This is the outer half of a toy robot's left gearbox. Datum: x along the box from its middle to the rear, y up from the axles, z inward from the steel flange it is fixed to.

- The flange is 0.8 mm sheet and has 4 mm holes every 10 mm at y = 12.5, one of them at x = 8.5. It hangs from a deck whose underside lies at y = 22.7, and leads pass under that ahead of the motor.
- A moulded cover meets the part at z = 6.5. It has 2.4 mm screw holes at (−28, 12.5), (0, −4.7) and (39, 11), and a 1.55 mm peg, 2.5 mm long, at (−39, 11). Its centres may be 0.12 mm off yours along the box and 0.03 mm across it, since the two mouldings shrink unlike.
- 3 mm axles turn at (±31, 0) with 19 mm gears, teeth at z = 3.05 to 6.05.
- 2 mm pins start at z = 1.2, at (0, 5), (±7.2, 2.4) and (±17.2, 2.4). The cover holds the first in a 2 × 2.2 mm slot along the box and the others in round holes. Gears up to 11 mm across turn on them; their hubs, like the axle gears', start at z = 2.8.
- The motor's side lies at z = 6.5 around (19, 12.55) and must be pressed inward by a 3 mm foam pad.

The floor is at y = −22. The 3 N robot balances 9 mm ahead of its rear axle, so stop its nose rising beyond 10°. Yearly need: 2,000.

ABS, injection moulded, takes the bosses, bearings and a skid in one piece, with 1.2 mm walls and 1° of draft. Two 3.8 mm pips plug into the flange at x = −31.5 and 18.5. Screw bosses at x = −21.5 and 28.5 hold it there.

The gears reach 9.5 mm below the axles. Slots in the bottom and ends let them stand out, which keeps the box shallow.

To allow for the 0.12 mm error, only the pins at (0, 5) and (−7.2, 2.4) have round 2.05 mm holes. The first of them has its slot in the cover. The other three end in 2.15 × 2.55 mm slots along the box, and the peg has a slot too. The axles run in 3.2 mm bores.

Two ribs carry the foam pad at z = 4.5, so that the motor squeezes it by 1 mm. The rear end runs down into a skid whose sole lies about 32 mm behind the rear axle and 3.5 mm off the floor, which touches at about 6° of pitch.

The part in CadQuery (millimetres):

```python
"""Left case. Outer half of the left gearbox, which plugs into the flange and carries the tail skid."""

import math
import cadquery as cq

DRAFT, BORE_DRAFT, SHUT_OFF = 1, 0.6, 3
LEAD_IN = 0.3
DECK_Z = 45.5
HOLE_PITCH = 10
FLANGE_HOLE_DROP = 11
PIP_D = 3.8
PIP_H = 0.7
WHEEL_D = 44
WHEELBASE = 62
AXLE_D = 3
AXLE_Z = WHEEL_D / 2
BOX_Y = -8.5
BOX_L = 84
SEAM = 6.5
WALL = 1.2
BOX_TOP, BOX_BOTTOM, NOSE_TOP, NOSE_BOTTOM = 21.8, -6, 15.5, 0.5
CHIN, BROW, CORNER_R, EDGE_R = 7, 4, 2, 0.5
STEP_X = 3  # where the top steps up over the motor
MOUNT_BOSS_D, MOUNT_BOSS_Z, MOUNT_PILOT_D = 5.6, 6.1, 2.2
MOUNT_Y = DECK_Z - FLANGE_HOLE_DROP - AXLE_Z
MOUNT_SCREWS = [(hole * HOLE_PITCH - BOX_Y, MOUNT_Y) for hole in (-3, 2)]
MOUNT_PIPS = [(hole * HOLE_PITCH - BOX_Y, MOUNT_Y) for hole in (-4, 1)]
BOSS_D = 4.6
PILOT_D = 1.65
PILOT_FLOOR = 1
CLOSING_SCREWS = FRONT_BOSS, LOW_BOSS, REAR_BOSS = (-28, MOUNT_Y), (0, -4.7), (39, 11)
PEG_AT, BULGE_D = (-39, 11), 4.9  # the bottom wall bulges round the low boss
BEARING_D = 5.2
RUN = 0.2
SLOT_FROM, SLOT_TOP = 22, 2.5  # outward of and below these the axle gears stand out of the box, 0.5 clear of its walls
SKID_LIFT, SKID_HEEL, SKID_TOE, SKID_ROOT, SKID_KNEE, SKID_BACK = 3.5, 61, 67, 5, 46, 48
MODULE = 0.5
WORM_MODULE = 0.4
WORM_PLAY = 0.05
WHEEL_TEETH, PINION_TEETH, IDLER_TEETH, AXLE_TEETH, PINION_SHIFT = 25, 10, 20, 36, 0.3
GEAR_Z = 2.8
END_FLOAT = 0.15
PIN_D = 2
PIN_BOSS_D = 4.2
PIN_SLIP = 0.05
SLOT_SLIP = 0.15
SLOT_TRAVEL = 0.4
WORM_PITCH_D = 5
CLUSTER_Y, IDLER_Y = 5, 2.4
MOTOR_L = 25
MOTOR_X = 6.5
MOTOR_Y = CLUSTER_Y + (WHEEL_TEETH * WORM_MODULE + WORM_PITCH_D) / 2 + WORM_PLAY
HOOD_TOP = 16.4
CUSHION_L = 10
CUSHION_T = 3
CUSHION_SQUEEZE = 1
CUSHION_AT, CUSHION_Z = (MOTOR_X + MOTOR_L / 2, MOTOR_Y), SEAM + CUSHION_SQUEEZE - CUSHION_T
CUSHION_RIB, CUSHION_RIB_PITCH = 0.9, 2.8


def centres(teeth_a, teeth_b, shift=0.0):
    return MODULE * ((teeth_a + teeth_b) / 2 + shift)


AXLE_X = WHEELBASE / 2
INNER_IDLER_X = math.sqrt(centres(PINION_TEETH, IDLER_TEETH, PINION_SHIFT) ** 2 - (CLUSTER_Y - IDLER_Y) ** 2)
OUTER_IDLER_X = AXLE_X - math.sqrt(centres(AXLE_TEETH, IDLER_TEETH) ** 2 - IDLER_Y ** 2)
CLUSTER_AT = (0, CLUSTER_Y)
IDLERS_AT = [(x, IDLER_Y) for x in (-OUTER_IDLER_X, -INNER_IDLER_X, INNER_IDLER_X, OUTER_IDLER_X)]
LOCATING_PIN = IDLERS_AT[1]
AXLES_AT = [(-AXLE_X, 0), (AXLE_X, 0)]


def box_outline(inset=0.0):
    """The left gearbox's side outline at the seam: high over the motor, low ahead of it so that leads pass under the deck."""
    end, foot, low = BOX_L / 2, BOX_L / 2 - CHIN, HOOD_TOP + WALL
    sole = SKID_LIFT - AXLE_Z
    tail = [(end, SKID_ROOT), (SKID_KNEE, SKID_ROOT), (SKID_HEEL, sole), (SKID_TOE, sole), (SKID_BACK, NOSE_TOP)]
    points = [(-foot, BOX_BOTTOM), (foot, BOX_BOTTOM), (end, NOSE_BOTTOM), *tail, (end, NOSE_TOP), (foot, BOX_TOP), (STEP_X, BOX_TOP),
              (STEP_X - (BOX_TOP - low), low), (BROW - end, low), (-end, NOSE_TOP), (-end, NOSE_BOTTOM)]
    outline = cq.Wire.makePolygon([cq.Vector(x, y, 0) for x, y in points], close=True)
    outline = outline.fillet2D(CORNER_R, outline.Vertices())
    return outline.offset2D(-inset, "arc")[0] if inset else outline


def box_shell(z_face, inset=0.0):
    """One half's drafted body from the seam to that face, or with inset its room."""
    outline = box_outline(inset)
    face = outline.offset2D(-(SEAM - z_face) * math.tan(math.radians(DRAFT)), "intersection")[0]
    body = cq.Solid.makeLoft([outline.translate(cq.Vector(0, 0, SEAM)), face.translate(cq.Vector(0, 0, z_face))])
    return cq.Workplane(obj=body).faces("<Z").edges().fillet(EDGE_R)


def post(at, diameter, z_free, z_root):
    """A drafted round boss, with that diameter at its free end."""
    root = diameter / 2 + abs(z_root - z_free) * math.tan(math.radians(DRAFT))
    way = math.copysign(1, z_root - z_free)
    return cq.Solid.makeCone(diameter / 2, root, abs(z_root - z_free), cq.Vector(*at, z_free), cq.Vector(0, 0, way))


def pip(at, diameter):
    """A locating peg on the underside of z = 0, a little shorter than the sheet is thick, with a lead-in."""
    r = diameter / 2
    section = [(0, 0), (r, 0), (r, LEAD_IN - PIP_H), (r - LEAD_IN / 2, -PIP_H), (0, -PIP_H)]
    return cq.Workplane("XZ", origin=(*at, 0)).polyline(section).close().revolve(360, (0, 0), (0, 1))


def bore(at, diameter, z_mouth, z_end, draft=0.0):
    """A cored hole with a lead-in at its mouth. Draft widens it toward the mouth."""
    depth, way = abs(z_end - z_mouth), math.copysign(1, z_end - z_mouth)
    r = diameter / 2 + (depth - LEAD_IN) * math.tan(math.radians(draft))
    section = [(0, 0), (r + LEAD_IN, 0), (r, way * LEAD_IN), (diameter / 2, way * depth), (0, way * depth)]
    return cq.Workplane("XZ", origin=(*at, z_mouth)).polyline(section).close().revolve(360, (0, 0), (0, 1))


def slotted_bore(at, width, travel, z_mouth, z_end, draft=0.0):
    """A cored hole with a lead-in, drawn out along the box by travel. Draft widens it toward the mouth."""
    depth, way = abs(z_end - z_mouth), math.copysign(1, z_end - z_mouth)
    mouth = width + 2 * depth * math.tan(math.radians(draft))
    eased = mouth + 2 * LEAD_IN
    plane = cq.Workplane("XY", origin=(*at, z_mouth))
    slot = plane.slot2D(travel + mouth, mouth).extrude(way * depth, taper=draft)
    lead = cq.Workplane("XY", origin=(*at, z_mouth)).slot2D(travel + eased, eased).extrude(way * LEAD_IN, taper=45)
    return slot.union(lead)


def gear_slots():
    """The openings through which the axle gears stand out of the case."""
    length = BOX_L / 2 + WALL / 2 - SLOT_FROM
    x, y = SLOT_FROM + length / 2, SLOT_TOP + BOX_BOTTOM
    return (
        cq.Workplane("XY", origin=(0, 0, SEAM))
        .pushPoints([(-x, y), (x, y)])
        .rect(length, -2 * BOX_BOTTOM)
        .extrude(GEAR_Z - END_FLOAT - SEAM, taper=SHUT_OFF)
    )


outside, inside, slots = box_shell(0), box_shell(WALL, WALL), gear_slots()
thrust_z, root_z = GEAR_Z - END_FLOAT, WALL / 2
case = outside.union(post(LOW_BOSS, BULGE_D, 0, SEAM)).cut(inside).cut(slots)
for at in (*CLOSING_SCREWS, PEG_AT):
    case = case.union(post(at, BOSS_D, SEAM, root_z))
for at in MOUNT_SCREWS:
    case = case.union(post(at, MOUNT_BOSS_D, MOUNT_BOSS_Z, root_z))
for at in MOUNT_PIPS:
    case = case.union(pip(at, PIP_D))

rib_h = CUSHION_Z - root_z
rib_spread = 2 * rib_h * math.tan(math.radians(BORE_DRAFT))
ribs = (
    cq.Workplane("XY", origin=(*CUSHION_AT, root_z))
    .pushPoints([(0, -CUSHION_RIB_PITCH / 2), (0, CUSHION_RIB_PITCH / 2)])
    .rect(CUSHION_L + rib_spread, CUSHION_RIB + rib_spread)
    .extrude(rib_h, taper=BORE_DRAFT)
)
case = case.union(ribs)

for at in (CLUSTER_AT, *IDLERS_AT):
    case = case.union(post(at, PIN_BOSS_D, thrust_z, root_z))
for at in AXLES_AT:
    case = case.union(post(at, BEARING_D, thrust_z, root_z))
for at in CLOSING_SCREWS:
    case = case.cut(bore(at, PILOT_D, SEAM, 0, draft=BORE_DRAFT))
case = case.cut(slotted_bore(PEG_AT, PILOT_D, SLOT_TRAVEL, SEAM, PILOT_FLOOR, BORE_DRAFT))
for at in MOUNT_SCREWS:
    case = case.cut(bore(at, MOUNT_PILOT_D, 0, MOUNT_BOSS_Z, draft=BORE_DRAFT))
for at in (CLUSTER_AT, LOCATING_PIN):
    case = case.cut(bore(at, PIN_D + PIN_SLIP, thrust_z, PILOT_FLOOR))
for at in IDLERS_AT:
    if at != LOCATING_PIN:
        case = case.cut(slotted_bore(at, PIN_D + SLOT_SLIP, SLOT_TRAVEL, thrust_z, PILOT_FLOOR))
for at in AXLES_AT:
    case = case.cut(bore(at, AXLE_D + RUN, thrust_z, 0))

result = case
```
